A toy dog's black nose sits in a pocket at the front of its coral ABS muzzle. Measured from a 3 mm hole through the pocket's 3 mm floor, half of the nose's outline passes through (0, -4.7), (3.6, -3.3), (5.8, 0.3), (4.2, 3.0) and (0, 3.8) mm; the other half mirrors it, and the pocket is 0.1 mm larger all round. The muzzle's surface lies about 7 mm above the floor at the hole, but falls away to about the floor's level at the nose's upper edge, (0, 3.8); the nose should stand visibly proud of it. A child may press it straight in with 90 N, and it must not be easy to pick out. The factory needs 100,000 a year.

A separate black moulding avoids painting a small spot on a curved muzzle. ABS matches the muzzle, so one solvent cement bonds both.

The nose is a hollow dome 10.5 mm high, which leaves about 3.5 mm standing out of the pocket. Its wall is 1.2 mm; a solid lump of this size would sink at the surface. The rim rests on the pocket's floor, and its area of about 32 mm² takes the 90 N push at under 3 MPa.

A peg 2.94 mm across goes 3 mm into the hole, with 0.06 mm left for cement. Inside, the peg runs on to the front wall, so a pull on the nose reaches the cemented joint directly. A solid peg would be 3.2 mm thick where it meets that 1.2 mm wall, and the tip of the nose would sink there; one that ended short of the wall, on ribs, would trap the mould's core. So the peg is a tube, cored out from its free end by a pin that tapers from 1.9 to 1.8 mm across and draws out with the rest of the core. That leaves it about 0.7 mm thick where it meets the front wall and 0.5 mm at its free end. At the rim its section is 4 mm², which would carry even a pull of 90 N at about 22 MPa, roughly half of ABS's strength. The pin's end is rounded and stops 1.4 mm behind the tip, because the dome falls away just above it; the wall there is still about 1.3 mm thick. Farther up, the tube runs into the dome's sloping wall, and the two together are up to about 1.8 mm thick, so a faint sink can still show on that slope. The mould parts at the rim, and the gate is there too, at the lower edge, where the pocket hides it.

The part in CadQuery (millimetres):

```python
"""Nose. The axis of the muzzle's hole, from which the brief measures, is at (0, 19.3) here; z = 0 is the pocket's floor, and z points out of the muzzle."""

import math
import cadquery as cq

RIB = 1.2
DRAFT = 0.7
CEMENT = 0.06
CONTOURS = 16
NOSE_RIM = [(0, 14.6), (3.6, 16), (5.8, 19.6), (4.2, 22.3), (0, 23.1)]
NOSE_CROWN = (0, 19.3)
NOSE_DEPTH = 10.5
PEG_D = 3
PEG_CORE = (1.9, 9.1, 0.23, 0.8)  # the pin that makes the peg a tube: across, where it ends, its draft and the rounding of its end


def cosd(angle):
    return math.cos(math.radians(angle))


def tand(angle):
    return math.tan(math.radians(angle))


def both(half):
    """A whole outline from its right half, which starts and ends on the centre line."""
    return [*half, *((-x, y) for x, y in half[-2:0:-1])]


def peg(at, d, z0, z1, draft=DRAFT):
    """A round peg or hole of diameter d at z0; it narrows toward z1 by the draft."""
    length = z1 - z0
    return cq.Workplane(obj=cq.Solid.makeCone(d / 2, d / 2 - length * tand(draft), length, cq.Vector(*at, z0)))


class Dome:
    """A sculpted half body on the XY plane, lofted through contours from its rim to its crown.

    It rises as a cushion does, so that every face has draft; "full" squares its shoulders."""

    def __init__(self, rim, crown, height, full=0.3, around=40):
        line = cq.Edge.makeSpline([cq.Vector(*p, 0) for p in rim], periodic=True)
        self.rim = [line.positionAt(k / around).toTuple()[:2] for k in range(around)]
        self.crown, self.height, self.full = crown, height, full
        self.deepest = self.inset(*crown)

    def inset(self, x, y):
        """How far a point lies inside the rim, as a smooth mean over all directions."""
        rays, total = [(a - x, b - y) for a, b in self.rim], 0
        for (ax, ay), (bx, by) in zip(rays, rays[1:] + rays[:1]):
            angle, a, b = math.atan2(ax * by - ay * bx, ax * bx + ay * by), 1 / math.hypot(ax, ay), 1 / math.hypot(bx, by)
            total += angle * (a * a + ((a + b) / math.cos(angle / 2)) ** 2 + b * b) / 6
        return math.sqrt(math.tau / abs(total))

    def rise(self, x, y):
        filled = (1 - math.exp(-self.full * self.inset(x, y) / self.deepest)) / (1 - math.exp(-self.full))
        lean = tand(2.6) * self.height / self.deepest * self.full / (1 - math.exp(-self.full))
        return self.height * (math.sqrt(filled + lean**2) - lean) / (math.hypot(1, lean) - lean)

    def contour(self, angle):
        spots = [[c + (v - c) * cosd(angle) for v, c in zip(p, self.crown)] for p in self.rim]
        return [cq.Vector(x, y, self.rise(x, y) if angle else 0) for x, y in spots]

    def rings(self, wall=0):
        """The contours, moved in by the wall. The last is a tiny flat at the crown."""
        x, y = self.crown
        top = cq.Vector(x, y, self.rise(x, y))
        up = cq.Vector(top.z - self.rise(x + 0.1, y), top.z - self.rise(x, y + 0.1), 0.1).normalized()
        rings = []
        for k in range(CONTOURS):
            angle = 88 * k / (CONTOURS - 1)
            ring = self.contour(angle)
            if k == CONTOURS - 1:
                ring = [p - up * ((p - top).dot(up) + wall) for p in ring]
            elif wall:
                slopes = [b - a for a, b in zip(self.contour(max(angle - 3, 0)), self.contour(angle + 3))]
                normals = [(b - a).cross(s).normalized() for a, b, s in zip(ring[-1:] + ring, ring[1:] + ring[:1], slopes)]
                inward = -wall * math.copysign(1 if k else 0.94, sum(n.z for n in normals))
                ring = [p + cq.Vector(n.x, n.y, n.z if k else 0) * inward for p, n in zip(ring, normals)]
            rings.append(ring)
        return rings

    def solid(self, wall=0):
        return cq.Workplane(obj=lofted(self.rings(wall)))


def lofted(rings):
    return cq.Solid.makeLoft(
        [
            cq.Wire.assembleEdges([cq.Edge.makeSpline(ring, periodic=True, parameters=list(range(len(ring) + 1)))])
            for ring in rings
        ]
    )


NOSE = Dome(both(NOSE_RIM), NOSE_CROWN, NOSE_DEPTH, 1.6, around=24)

room = NOSE.solid(RIB).cut(peg(NOSE_CROWN, PEG_D - CEMENT, -1, 20, -DRAFT))
foot = cq.Workplane("XY", origin=(*NOSE_CROWN, 0)).circle((PEG_D - CEMENT) / 2).extrude(-3)

across, end, draft, rounding = PEG_CORE
pin = peg(NOSE_CROWN, across, -3, end, draft).faces(">Z").edges().fillet(rounding)

nose = NOSE.solid().cut(room).union(foot).cut(pin)  # a solid peg would sink the tip of the nose

result = nose
```
